At the rear of each rubber track an idler wheel turns the track round, and two of these discs form its rims. The track's inner face must wrap at 109 mm radius, while its drive lugs, 30 mm wide and 16 mm high, run between the discs, whose inner faces are 40 mm apart. Each disc sits on a hub with a 60 mm pilot and a 104 mm flange, with four M8 bolts on an 80 mm circle. It bears up to 2.1 kN from the track, and the lugs push it sideways in turns. It works in mud; 200 a year are needed.

Two plain discs on a hub leave a 40 mm channel for the lugs, 5 mm free on each side, with no groove to turn in a large blank. They are laser cut from 12 mm S235 and zinc plated.

The thickness is also the width of the running rim: 2.1 kN on 218 × 12 mm of projected area presses the rubber with 0.8 MPa. It stiffens the disc against the lugs' side push as well. The bore is 60.5 mm, to slip over the pilot; the four bolt holes are drilled to 9 mm. Six windows of 37 mm save 0.6 kg and let mud fall out. They start 5 mm outside the hub's flange and leave a closed rim 15 mm wide.

The part in CadQuery (millimetres):

```python
"""Idler disc."""

import cadquery as cq

CLEAR = {3: 3.4, 4: 4.5, 5: 5.5, 6: 6.6, 8: 9, 10: 11, 16: 17.5}  # clearance holes, by thread
IDLER_R = 109
DISC_T, DISC_BOLT_CIRCLE = 12, 80
IDLER_PILOT, HUB_FLANGE_D = 60, 104

radius = IDLER_R
pilot = IDLER_PILOT
bolt = 8

disc = (
    cq.Workplane("XY")
    .circle(radius)
    .circle(pilot / 2 + 0.25)
    .polarArray((radius + HUB_FLANGE_D / 2 - 10) / 2, 0, 360, 6)
    .circle((radius - HUB_FLANGE_D / 2 - 20) / 2)
    .extrude(DISC_T)
    .faces(">Z")
    .workplane(origin=(0, 0, DISC_T))
    .polarArray(DISC_BOLT_CIRCLE / 2, 45, 360, 4)
    .hole(CLEAR[bolt])
)

result = disc
```
